This piece joins the pressure hull of a model submarine to its tail cone, and keeps the drives between them dry at 20 m in fresh water, 2 bar. One a year.

The two mating faces are 695 mm apart. Each has a 220 bore, at least 17 deep, and eight M8 threads, 15 deep, on a 248 circle. The screws can only go in from the side of this piece.

Inside, motors and leads need a clear bore of 185. Outside, between the ends, a split plastic ring with a 210.6 bore must slide along it, and a tank with a 216 slot is lowered over it.

When the hull hangs in slings, the tail bends this piece with 0.72 kN m. The propeller shaft's drive hangs from the cone, so the two end faces must be square to one axis.

A 210 outside suits the sliding ring and leaves 3 a side in the tank's slot. With a 7 mm wall the bore is 196. Strength hardly matters: 0.2 × 105/7 = 3 MPa from the water, and 720 000/219 000 = 3.3 MPa from the slings.

What counts is sealing and squareness. I turn tube, flanges and spigots in one piece from 6061 hollow bar. Separate flanges would need two more watertight joints and facing afterwards.

Both ends are alike. A spigot of 219.75, 16 long, enters the 220 bore and carries a 5 mm O-ring in a groove 212 across, squeezed by 1 mm. The flange is 270 across and 18 thick, so an M8 × 30 screw has 12 mm of thread. Its head clears the tube by 12.5 and goes in sideways, then along.

The part in FreeCAD (millimetres):

```python
"""Tail tube. In one piece with its two flanges and their spigots."""

import math
import FreeCAD as App
import Part
from FreeCAD import Vector

MID_X = 2190
CORE_L = 2420
CLOSURE_T = 15
CONE_X = 4110
TAIL_TUBE_D, TAIL_WALL, TAIL_FLANGE_D, TAIL_FLANGE_T = 210, 7, 270, 18
TAIL_SEAL_D, TAIL_SPIGOT, TAIL_PCD, TAIL_SCREWS, TAIL_RING = 220, 16, 248, 8, (212, 5)
TAIL_TUBE_X = MID_X + CORE_L / 2 + CLOSURE_T
TAIL_TUBE_L = CONE_X - TAIL_TUBE_X
SPIGOT_PLAY = 0.25
CLEAR = {3: 3.4, 4: 4.5, 5: 5.5, 6: 6.6, 8: 9}


def sin(angle):
    return math.sin(math.radians(angle))


def cos(angle):
    return math.cos(math.radians(angle))


def polar(r, angle):
    return r * cos(angle), r * sin(angle)


def circle(d, count, z=0, start=0):
    return [Vector(*polar(d / 2, start + 360 * k / count), z) for k in range(count)]


TAIL_HOLES = circle(TAIL_PCD, TAIL_SCREWS, 0, 180 / TAIL_SCREWS)


def outline(*corners):
    """The half section of a round piece through corners (diameter, z), each with its chamfer if it has one."""
    spots, points = [Vector(corner[0] / 2, 0, corner[1]) for corner in corners], []
    for k, (corner, spot) in enumerate(zip(corners, spots)):
        neighbours = (spots[k - 1], spots[(k + 1) % len(spots)])
        points += [spot + (other - spot).normalize() * corner[2] for other in neighbours] if len(corner) > 2 else [spot]
    return Part.Face(Part.makePolygon(points + points[:1]))


def turned(section):
    return section.revolve(Vector(0, 0, 0), Vector(0, 0, 1), 360)


def groove_half(ring):
    return round(0.59 * ring[1], 1)


def ring_groove(ring, z):
    """The outside groove of an O-ring (bore, cord)."""
    (bore, cord), half = ring, groove_half(ring)
    return turned(outline((bore, z - half), (bore + 2 * cord, z - half), (bore + 2 * cord, z + half), (bore, z + half)))


def drilled(places, d, depth):
    return [Part.makeCylinder(d / 2, depth, place) for place in places]


bore, spigot_d, middle = TAIL_TUBE_D - 2 * TAIL_WALL, TAIL_SEAL_D - SPIGOT_PLAY, TAIL_TUBE_L / 2
spigot = [(bore, -TAIL_SPIGOT, 1), (spigot_d, -TAIL_SPIGOT, 1), (spigot_d, 0)]
flange = [(TAIL_FLANGE_D, 0, 0.5), (TAIL_FLANGE_D, TAIL_FLANGE_T), (TAIL_TUBE_D, TAIL_FLANGE_T)]
spool = turned(outline(*spigot, *flange, (TAIL_TUBE_D, middle), (bore, middle)))
spool = spool.cut(ring_groove(TAIL_RING, -TAIL_SPIGOT / 2))
for hole in drilled(TAIL_HOLES, CLEAR[8], TAIL_FLANGE_T):
    spool = spool.cut(hole)
spool = spool.fuse(spool.mirror(Vector(0, 0, middle), Vector(0, 0, 1))).removeSplitter()

result = spool
Part.show(result)
```
